One rope wheel for a vertical axis. A 1.5 mm steel wire rope runs over it from a ram to its counterweight. The two hang 50 mm apart, and the rope should leave the wheel straight down on both sides.

It turns on a 608 bearing, 8 × 22 × 7, whose middle lies in the rope's plane. The bearing's inner ring is held between spacers in a slot 13.4 mm wide, with ends 28.2 mm from the axle. A slack rope must not get past the rim there.

Normal load is 44 N, or 564 N in a crash. The rope runs at up to 250 mm/s, back and forth all day, so it should not be bent tightly. Clean, dry, under a cover. 200 a year.

The 50 mm between the strands sets the wheel's size. The groove's floor has a radius of 24 mm, so the rope's middle runs at 24.75 mm and each strand hangs within 0.25 mm of its place. That is 33 rope diameters across, gentle for a wire rope.

A light round part with a bearing seat is turned from aluminium bar. Rim, groove and seat are cut in one chucking, so they run true to each other.

The rim's radius is 27 mm. It leaves 1.2 mm at the slot's ends, less than the rope's 1.5 mm. The groove is 2 mm wide and 3 mm deep, so the rope lies well below the rim.

The wheel is 9 mm wide, which clears the slot by 2.2 mm a side. The seat is 0.01 mm under the bearing's 22 mm for a light press. A lip 1 mm thick stops the bearing exactly in the rope's plane.

The part in build123d (millimetres):

```python
"""Sheave."""

from functools import cache
from build123d import *

ROPE_X = -50
SHEAVE_W = 9
SHEAVE_BEARING = (8, 22, 7)
SHEAVE_PRESS = 0.01
SHEAVE_RIM = 2
LEAD_IN = 0.5


def outline(points):
    """A sketch through corners (u, v) or (u, v, radius)."""
    if sum(a[0] * b[1] - a[1] * b[0] for a, b in zip(points, [*points[1:], points[0]])) < 0:
        points = points[::-1]
    with BuildSketch() as sketch:
        Polygon(*[p[:2] for p in points], align=None)
        for p in points:
            if p[2:] and p[2]:
                fillet(sketch.vertices().sort_by_distance((*p[:2], 0))[0], p[2])
    return sketch.sketch


def turned(profile):
    """Revolves corners (radius, z) about the z axis."""
    revolve(Plane.XZ * outline(profile), Axis.Z)


@cache
def make_sheave():
    pitch, half, seat, c = -ROPE_X / 2, SHEAVE_W / 2, (SHEAVE_BEARING[1] - SHEAVE_PRESS) / 2, LEAD_IN
    rim, floor, lip = pitch + SHEAVE_RIM, pitch - 1, half - 1 - SHEAVE_BEARING[2]
    with BuildPart() as sheave:
        turned([(seat + c, half), (rim - c, half), (rim, half - c), (rim, 1), (floor, 1), (floor, -1), (rim, -1), (rim, -half), (seat - 1.5, -half), (seat - 1.5, lip), (seat, lip), (seat, half - c)])
    return sheave.part


result = make_sheave()
```
